A robot's wrist swings in a fork about J5 and carries the gripper drive, J6. Datum: the J5 axis and the fork's centre plane; x points to the gripper.

- The fork's cheeks are 62 mm either side of centre.
- Near side: J5 reducer output, face 55 mm out, with sixteen M4 on Ø77 from the x direction, a recess Ø60 x 3 and a 4 mm dowel at r 38.5, 11.25° below x. Its screws can be reached only from inside the wrist.
- Far side: carry the outer ring of a 70 x 90 x 10 bearing, with a 70 x 90 x 7 shaft seal outside it.
- Front, x 108: a ring Ø120 with a spigot Ø90 x 3 and twelve M4 on Ø105, the first at 15°, and a 4 mm dowel at r 52.5, toward the near side.
- The J6 motor, 79 mm over its corners, reaches 125 mm back from that face.
- J5 peak 178 N m; 25 kg at x 172.
- J5 is zeroed by a 4 mm pin that comes through a lug on the far cheek at x 72, level with the axis.
- J6's leads leave through the far side, along a bracket that stands inside on the near wall, on two M4 at x 14, 6 mm above and below the axis.
- An M6 test port on top, at x 27, closed by a screw.
- Dust and splashes; 300 a year.

Every kilogram here hangs at the end of the robot, so I use aluminium A356. It is sand cast round one core and heat-treated before machining, so that its threads and screw seats hold.

The motor reaches 17 mm behind the J5 axis, so the nose's room opens into the knuckle. That room is 83 mm across inside a 106 mm nose, which leaves 11.5 mm of wall, and about 4.5 at the thinnest place, where the near side is milled to pass the cheek. The nose widens to a 120 mm collar for the front ring.

The reducer's screws go in through the far side. An 86 mm bore clears their heads, which reach 84 mm across. Its step up to the 90 mm seat is the bearing's shoulder. The seat is 0.02 mm under size to grip the outer ring, and 17 mm deep for bearing and seal together.

The wall under the sixteen M4 is 12 mm. At 5.5 kN each and friction of 0.15, they carry 16 x 5,500 x 0.15 x 0.0385 = 508 N m, against the 178 peak.

The part in FreeCAD (millimetres):

```python
"""Wrist body."""

import math
import FreeCAD as App
import Part
from FreeCAD import Vector

PITCH = {3: 0.5, 4: 0.7, 5: 0.8, 6: 1, 8: 1.25, 10: 1.5, 12: 1.75}
TAP_DRILL = {3: 2.5, 4: 3.3, 5: 4.2, 6: 5, 8: 6.8, 10: 8.5, 12: 10.2}
CLEARANCE = {3: 3.4, 4: 4.5, 5: 5.5, 6: 6.6, 8: 9, 10: 11, 12: 13.5}
LEAD_IN = 0.8  # chamfer at every seat and spigot
PILOT_PLAY = 0.04  # off the diameter of every spigot
WRIST_DOWEL = 4
AHEAD = Vector(1, 0, 0)
FAR = Vector(0, 1, 0)
NEAR = Vector(0, -1, 0)


class Holes:
    """Like holes. Each place lies on the surface, its z out of the metal."""

    def __init__(self, places, d, depth, thread=0, through=True):
        self.places = places
        self.d = d
        self.depth = depth
        self.thread = thread  # tapped length; d is then the thread's size
        self.through = through


class Bore:
    """A machined round seat below a plane."""

    def __init__(self, plane, d, depth, through=False, lead=LEAD_IN):
        self.plane = plane
        self.d = d
        self.depth = depth
        self.through = through
        self.lead = lead


def facing(origin, out):
    x_dir = AHEAD if abs(out.x) < 0.9 else FAR
    return App.Placement(origin, App.Rotation(x_dir, out.cross(x_dir), out, "ZXY"))


def side(y):
    """Sketches in x and z, looking at the near side."""
    return facing(Vector(0, y, 0), NEAR)


def across(x):
    """Sketches in y and z, looking from ahead."""
    return facing(Vector(x, 0, 0), AHEAD)


def offset(plane, distance):
    return plane * App.Placement(Vector(0, 0, distance), App.Rotation())


def turned_over(plane):
    return plane * App.Placement(Vector(0, 0, 0), App.Rotation(Vector(1, 0, 0), 180))


def polar(r, angle):
    return r * math.cos(math.radians(angle)), r * math.sin(math.radians(angle))


def circle_of(pcd, count, first=0):
    return [polar(pcd / 2, first + 360 * k / count) for k in range(count)]


def corners(u0, u1, v0, v1):
    return [(u0, v0), (u1, v0), (u1, v1), (u0, v1)]


def on(plane, points, reverse=False):
    """Places at points of a plane, looking along its normal or against it."""
    turned = App.Rotation(Vector(1, 0, 0), 180 if reverse else 0)
    return [plane * App.Placement(Vector(u, v, 0), turned) for u, v in points]


def tapped(places, size, length):
    return Holes(places, size, length + 3 * PITCH[size], length, through=False)


def tapped_through(places, size, wall):
    return Holes(places, size, wall, wall)


def clear(places, size, wall):
    return Holes(places, CLEARANCE[size], wall)


def pin_hole(places, d, depth):
    return Holes(places, d, depth, through=False)


def outline(points):
    """A closed face in x and z through (u, v) or (u, v, corner radius)."""
    spots = [Vector(p[0], 0, p[1]) for p in points]
    ends, arcs = [], []
    for i, p in enumerate(points):
        spot = spots[i]
        if len(p) == 3:
            r = p[2]
            before = (spots[i - 1] - spot).normalize()
            after = (spots[(i + 1) % len(spots)] - spot).normalize()
            half = before.getAngle(after) / 2
            start = spot + before * (r / math.tan(half))
            end = spot + after * (r / math.tan(half))
            middle = spot + (before + after).normalize() * (r / math.sin(half) - r)
            ends.append((start, end))
            arcs.append(Part.Arc(start, middle, end).toShape())
        else:
            ends.append((spot, spot))
            arcs.append(None)
    edges = []
    for i, arc in enumerate(arcs):
        edges.append(Part.LineSegment(ends[i - 1][1], ends[i][0]).toShape())
        if arc:
            edges.append(arc)
    return Part.Face(Part.Wire(edges))


def turn(points, plane):
    """Revolves an outline of (radius, height) about the plane's normal."""
    turned = outline(points).revolve(Vector(0, 0, 0), Vector(0, 0, 1), 360)
    solid = Part.makeSolid(turned.Shells[0])
    solid.Placement = plane
    return solid


def bore(shape, seats):
    """Cuts seats with their lead-ins."""
    for seat in seats:
        r, floor, top = seat.d / 2, seat.depth + (0.01 if seat.through else 0), 0.01
        mouth = [(r + seat.lead, top), (r + seat.lead, 0), (r, -seat.lead)] if seat.lead else [(r, top)]
        shape = shape.cut(turn([(0, top), *mouth, (r, -floor), (0, -floor)], seat.plane))
    return shape


def drill(shape, table):
    for holes in table:
        r = (TAP_DRILL[holes.d] if holes.thread and not holes.through else holes.d) / 2
        steps = [(r, -holes.depth - holes.through), (0, -holes.depth - (1 if holes.through else 0.6 * r))]
        if holes.thread and not holes.through:
            steps = [(holes.d / 2, -holes.thread), (r, -holes.thread), *steps]
        points = [(0, 0.5), (steps[0][0], 0.5), *steps]
        shape = shape.cut([turn(points, place) for place in holes.places])
    return shape


class SMALL:
    """AC servo motor with brake and absolute encoder. Origin: the flange face; the shaft points along +z."""
    corner = 39.5  # radius over the flange's corners


SHORT_DOWEL = 16


class COMPACT:
    """Sealed strain-wave reducer with a crossed-roller output bearing. Origin: the back of the case flange; the output looks along +z."""
    flange = 12
    pcd = 105
    count = 12
    screw = 4
    output = (86, 29)  # diameter, height of its face
    bolts = circle_of(77, 16)
    bolt = 4
    recess = (60, 3)  # in the output: diameter, depth
    dowel = polar(38.5, 11.25)


WRIST_BEARING = (70, 90, 10)  # 6814-2RS C3
WRIST_SEAL = 7  # width of the double-lip shaft seal in front of it, which shares its seat and its journal
BEARING_PRESS = 0.02
CHEEK_FLOOR = 72
J5_ZERO_R = 72
KNUCKLE_R, KNUCKLE_FAR, NOSE_R, COLLAR_D, NOSE_END = 58, 58, 53, 120, 108
KNUCKLE_NEAR = -CHEEK_FLOOR - COMPACT.flange + COMPACT.output[1]
KNUCKLE_WALL, NOSE_BORE, DRIVER_BORE, SPIGOT = 12, 90, 86, 2.5
PORT_BOSS = 15
CHEEK_RELIEF = (59, 86, 48)  # milled in the nose's near side, round the cheek: radii, distance of its floor from y = 0
J6_MOTOR = facing(Vector(NOSE_END, 0, 0), AHEAD)
KNUCKLE_FACE = facing(Vector(0, KNUCKLE_NEAR, 0), NEAR)
BEARING_FACE = facing(Vector(0, KNUCKLE_FAR, 0), FAR)
BEARING_SEAT, BEARING_SHOULDER = WRIST_SEAL + WRIST_BEARING[2], 4
RING_DOWEL = polar(COMPACT.pcd / 2, 180)
LOOP_FOOT = turned_over(offset(KNUCKLE_FACE, -KNUCKLE_WALL))
LOOP_FOOT_SCREWS = [(14, -6), (14, 6)]
WRIST_BORES = [Bore(BEARING_FACE, WRIST_BEARING[1] - BEARING_PRESS, BEARING_SEAT),
               Bore(offset(BEARING_FACE, -BEARING_SEAT), DRIVER_BORE, KNUCKLE_FAR - KNUCKLE_NEAR - KNUCKLE_WALL - BEARING_SEAT, lead=0)]
NOSE_BORES = [Bore(J6_MOTOR, NOSE_BORE, 8, True)]
WRIST_HOLES = {
    "J5 output": clear(on(KNUCKLE_FACE, COMPACT.bolts), COMPACT.bolt, KNUCKLE_WALL),
    "J6 case": tapped(on(J6_MOTOR, circle_of(COMPACT.pcd, COMPACT.count, 15)), COMPACT.screw, 11.5),
    "J5 dowel": pin_hole(on(turned_over(KNUCKLE_FACE), [COMPACT.dowel], True), WRIST_DOWEL, SHORT_DOWEL / 2 + 1),
    "J5 zero": pin_hole(on(side(NOSE_R + 0.5), [(J5_ZERO_R, 0)], True), WRIST_DOWEL, 7),
    "ring dowel": pin_hole(on(J6_MOTOR, [RING_DOWEL]), WRIST_DOWEL, SHORT_DOWEL / 2 + 1),
    "loop bracket": tapped(on(LOOP_FOOT, LOOP_FOOT_SCREWS), 4, 8.5),
    "test port": tapped_through([App.Placement(Vector(27, 0, KNUCKLE_R - 2), App.Rotation())], 6, 17),
}


def wrist_casting():
    spigot, near = COMPACT.recess[0] / 2 - PILOT_PLAY / 2, -KNUCKLE_NEAR
    lead = [(spigot, near + SPIGOT - LEAD_IN), (spigot - LEAD_IN, near + SPIGOT)]
    wrist = turn([(0, -KNUCKLE_FAR), (KNUCKLE_R - 4, -KNUCKLE_FAR), (KNUCKLE_R, -KNUCKLE_FAR + 6, 6), (KNUCKLE_R, -KNUCKLE_NEAR - 6, 6), (KNUCKLE_R - 5, -KNUCKLE_NEAR), (0, -KNUCKLE_NEAR)], side(0))
    wrist = wrist.fuse(turn([(0, near - 3), (spigot, near - 3), *lead, (0, near + SPIGOT)], side(0)))
    wrist = wrist.fuse(turn([(0, 10), (NOSE_R, 10), (NOSE_R, 72, 20), (COLLAR_D / 2, 94, 8), (COLLAR_D / 2, NOSE_END), (0, NOSE_END)], across(0)))
    port = WRIST_HOLES["test port"].places[0].Base
    wrist = wrist.fuse(Part.makeCone(PORT_BOSS / 2, PORT_BOSS / 2 + 8 * math.tan(math.radians(3)), 8, port, Vector(0, 0, -1)))
    wrist = wrist.removeSplitter()
    roof = -KNUCKLE_FAR + BEARING_SEAT + BEARING_SHOULDER
    wrist = wrist.cut(turn([(0, roof), (KNUCKLE_R - 8, roof, 6), (KNUCKLE_R - 8, -KNUCKLE_NEAR - KNUCKLE_WALL - 3, 6), (0, -KNUCKLE_NEAR - KNUCKLE_WALL - 3)], side(0)))
    wrist = wrist.cut(turn([(0, 0), (SMALL.corner + 2, 0), (SMALL.corner + 2, 80), (NOSE_BORE / 2 + 1, 94), (NOSE_BORE / 2 + 1, NOSE_END - 8), (0, NOSE_END - 8)], across(0)))
    return bore(wrist, [*WRIST_BORES, *NOSE_BORES])


wrist = wrist_casting()
wrist = wrist.cut(turn(corners(*CHEEK_RELIEF, COLLAR_D), side(0)))
wrist = drill(wrist, WRIST_HOLES.values())

result = wrist.removeSplitter()
Part.show(result)
```
